Requirements for the side plates that hold a cart's fixed front wheels, two to a wheel, with sizes taken from the axle:
- The wheel is 125 mm in diameter and 45 mm wide. It turns on a 54 mm sleeve, clamped between the two plates by an M12 bolt.
- The plates hang from a flat steel sheet 103.5 mm above the axle, which is free from 16.5 mm behind it to 50 mm ahead. Behind that the sheet bends down, with an inside radius of 5 mm.
- They also carry a guard that keeps toes from the wheel. It is a 5 mm plate across the front, with its outer face 72 mm ahead, reaching from 29 mm below the axle to 11 mm above.
- On uneven floor a wheel carries 2.4 kN. Allow as much fore and aft, for door sills.
- Keep at least 30 mm above the floor.
- Four per cart, 8,000 a year, used indoors among oil and swarf.

A flat plate does all of this without a bend. I use 5 mm S355, laser-cut and welded along its top edge, which is 58 mm long. The edge's rear corner runs 1.5 mm into the sheet's bend, which holds it off by 0.2 mm; the weld bridges that.

A sill is the worst case: 1.2 kN on each leg, 103.5 mm below the weld, makes 124 Nm. Across a 5 x 58 mm section that is 44 MPa, so there is no need for thicker plate.

Below, the leg runs forward as a 40 mm high nose that ends flush with the toe guard, so the guard can be welded between the two legs. The nose and the rounded heel stop 29 mm below the axle, 33.5 mm above the floor. The axle hole is 12.5 mm, so the bolt still passes after the weld has drawn the legs a little.

The part in CadQuery (millimetres):

```python
"""Fork leg. Drawn about the axle."""

import cadquery as cq

PIVOT = (423, 195)
PLATE_T = 5
RAIL_H = 48
RAIL_Z = PIVOT[1] - RAIL_H / 2
MEMBER_Z = RAIL_Z - PLATE_T
WHEEL_D = 125
AXLE_D = 12
AXLE_Z = WHEEL_D / 2
FORK_BACK, FORK_W, TOE_X, TOE_TOP, TOE_BOTTOM = 18, 58, 72, 11, 29  # from the axle, but FORK_W is the whole width

top, front = MEMBER_Z - AXLE_Z, FORK_W - FORK_BACK

result = (
    cq.Workplane("XY")
    .moveTo(-FORK_BACK, top)
    .lineTo(-FORK_BACK, FORK_BACK - TOE_BOTTOM)
    .tangentArcPoint((0, -TOE_BOTTOM), relative=False)
    .lineTo(TOE_X, -TOE_BOTTOM)
    .lineTo(TOE_X, TOE_TOP)
    .lineTo(front, TOE_TOP)
    .lineTo(front, top)
    .close()
    .moveTo(0, 0)
    .circle((AXLE_D + 0.5) / 2)
    .extrude(PLATE_T / 2, both=True)
)
```
